Small balls run in a groove along each side of a gripper finger's slide. Something must close both ends of the slide, so that they cannot roll out. 20,000 pieces a year.

- Slide end: 8.2 mm wide, 4.6 high, with two M1.6 threads at 1.65 mm each side of its centre line, level with the balls.
- Screws: M1.6 precision screws with small 90 degree countersunk heads, 2.8 mm wide.
- Balls: 2 mm, centred 4.4 mm each side of the centre line and 2.5 above the slide's underside.
- The slide drops from above into a channel 9.4 mm wide with one piece already fitted, and must not touch its walls.
- With the fingers shut, the slide's end comes within 1.3 mm of the centre plane. An opposing finger does the same, so screw heads may not stand out.
- The balls only nudge it. Grease and some fine dust are present.

This is a flat plate in large numbers, so it is blanked and pierced from 1 mm strip of 304 stainless, then countersunk and tumbled. At 1 mm it leaves 0.3 mm to the centre plane when the fingers are shut.

The plate is 8.2 × 4.4 mm, about the size of the slide's end. The balls sit further out than that, so each side has a pointed ear. With its tip rounded, the ear reaches 4.54 mm from the centre line. That is 0.14 past the ball's centre, enough to stop it, and still 0.16 short of the channel wall, so the plate passes down the channel with the slide.

Two 1.8 mm holes take M1.6 screws. Their 90 degree countersinks are 3 mm wide and 0.6 deep, so the small 2.8 mm heads lie flush and 0.4 mm of straight hole remains below. A common M1.6 countersunk head, made to a 3.6 mm cone, would stand 0.3 mm out and use up the gap.

The part in OpenSCAD (millimetres):

```openscad
// Ball stopper. Its back, z = 0, lies on the slide's end; the origin is on the centre line, level with the balls, 2.5 mm above the slide's underside.

$fn = 96;

// the ears pass down the channel
STOPPER_T = 1;
STOPPER_W = 8.2;
STOPPER_H = 4.4;
STOPPER_EAR = 4.75;
STOPPER_R = 0.5;
SCREW_Y = 1.65;
SCREW_HOLE = 1.8;
SCREW_SINK = 3;
SIDES = [1, -1];
eps = 0.01;

// A plate with an ear that reaches past the centre of each row of balls.
module stopper_outline() {
    w = STOPPER_W / 2;
    h = STOPPER_H / 2;
    ear = STOPPER_EAR - STOPPER_W / 2;
    half = [[w, -h], [w, -ear], [STOPPER_EAR, 0], [w, ear], [w, h]];

    // round the outer and the inner corners
    offset(r = -STOPPER_R)
        offset(r = 2 * STOPPER_R)
            offset(delta = -STOPPER_R)
                polygon(concat(half, [for (p = half) -p]));
}

// A screw hole with a 90 degree countersink, down from the plate's face.
module screw_hole() {
    sink = (SCREW_SINK - SCREW_HOLE) / 2;

    translate([0, 0, -eps])
        cylinder(h = STOPPER_T + 2 * eps, d = SCREW_HOLE);
    translate([0, 0, STOPPER_T - sink])
        cylinder(h = sink + eps, r1 = SCREW_HOLE / 2, r2 = SCREW_SINK / 2 + eps);
}

difference() {
    linear_extrude(STOPPER_T)
        stopper_outline();
    for (side = SIDES)
        translate([side * SCREW_Y, 0, 0])
            screw_hole();
}
```
